If a phase fails, one of the relay's three bimetal strips stays cold. This slide must follow whichever strip has bent least toward +x, and hold back a lever accordingly.

From the housing's centreline (x), front face (y) and underside (z):
- Strips: centred on x -17.4, -6.6 and 4.2, 0.9 mm thick, y 29.5 to 37.5. They are live at 690 V, each on its own phase, beside heaters at 165 °C.
- Support ribs at z 2.4, ceiling at z 3.6. A guiding edge at y 24.9.
- Travel along x: -1 to +4.5 mm. Walls at x -20.3 and 21.4.
- A second slide runs at y 38 to 41.8. Its fingers lie on the strips' +x faces and reach forward to y 29.2.
- The lever's 1.5 mm pin stands at x 14.4, y 30.4. It pushes toward +x with 0.9 N and shifts up to 0.6 mm toward +y as the lever turns.

200,000 a year.

The slide bridges three phases beside hot windings, so it must insulate and stay stiff when warm: PPS-GF40, moulded with the gate at one end so that the fibres run along it.

It is a flat comb, 1 mm thick, in the 1.2 mm between ribs and ceiling. Its fingers lie on the -x face of each strip. The lever pushes it toward +x until the least bent strip stops it.

The 4 mm wide spine runs from x -19.25 to 16.8, so neither wall is touched over the whole travel. The fingers end at y 37.8, 0.2 mm short of the other slide's spine. The other slide's fingers end as close to this one, so the two guide each other.

One finger may bear the full 0.9 N near its end. It is 1.4 mm wide: 0.9 × 8.5/0.33 = 23 MPa.

The pin works in a slot 1.6 mm wide and 2.5 mm long, which lets it shift along y as the lever turns. The comb's corners have 0.3 mm radii.

The model, in FreeCAD:

```python
"""Follower slide. x and y are the relay's; z = 0 is the slide's underside, at z 2.4 in the relay."""

import FreeCAD as App
import Part
from FreeCAD import Vector

PLAY = 0.2
INNER = 21.4
POLE_PITCH = 10.8
POLE_X = [-17.4 + k * POLE_PITCH for k in range(3)]
BIMETAL_T = 0.9
SLIDE_T = 1
FINGER_W = 1.4
SLIDE_TRAVEL = 4.5
PUSH_Y, FOLLOWER_Y = (38, 41.8), (25, 29)
DIFF_X = 14.4
DIFF_FOLLOWER_Y = 30.4
PEG_D = 1.5


def about(middle, size):
    return middle - size / 2, middle + size / 2


def pad(x, y, z):
    """A block over the spans x, y and z."""
    return Part.makeBox(x[1] - x[0], y[1] - y[0], z[1] - z[0], Vector(x[0], y[0], z[0]))


spine = FOLLOWER_Y
reach = PUSH_Y[0] - PLAY
side = -1
pin_y = DIFF_FOLLOWER_Y - PLAY
slot = 0.9

end = INNER - 0.1
slide = pad((POLE_X[0] - BIMETAL_T / 2 - FINGER_W, end - SLIDE_TRAVEL), spine, (0, SLIDE_T))
pads = [pad((DIFF_X - 2.4, end - SLIDE_TRAVEL), (sum(spine) / 2, pin_y - side * 3), (0, SLIDE_T))]
for x in POLE_X:
    pads.append(pad(about(x + side * (BIMETAL_T + FINGER_W) / 2, FINGER_W), (sum(spine) / 2, reach), (0, SLIDE_T)))
slide = slide.multiFuse(pads).removeSplitter()
slide = slide.makeFillet(0.3, [e for e in slide.Edges if e.BoundBox.ZLength > SLIDE_T / 2])

r = (PEG_D + 0.1) / 2
low, high = pin_y, pin_y + slot
outline = Part.Wire([
    Part.LineSegment(Vector(DIFF_X + r, low, 0), Vector(DIFF_X + r, high, 0)).toShape(),
    Part.Arc(Vector(DIFF_X + r, high, 0), Vector(DIFF_X, high + r, 0), Vector(DIFF_X - r, high, 0)).toShape(),
    Part.LineSegment(Vector(DIFF_X - r, high, 0), Vector(DIFF_X - r, low, 0)).toShape(),
    Part.Arc(Vector(DIFF_X - r, low, 0), Vector(DIFF_X, low - r, 0), Vector(DIFF_X + r, low, 0)).toShape(),
])
slide = slide.cut(Part.Face(outline).extrude(Vector(0, 0, SLIDE_T)))

result = slide
Part.show(result)
```
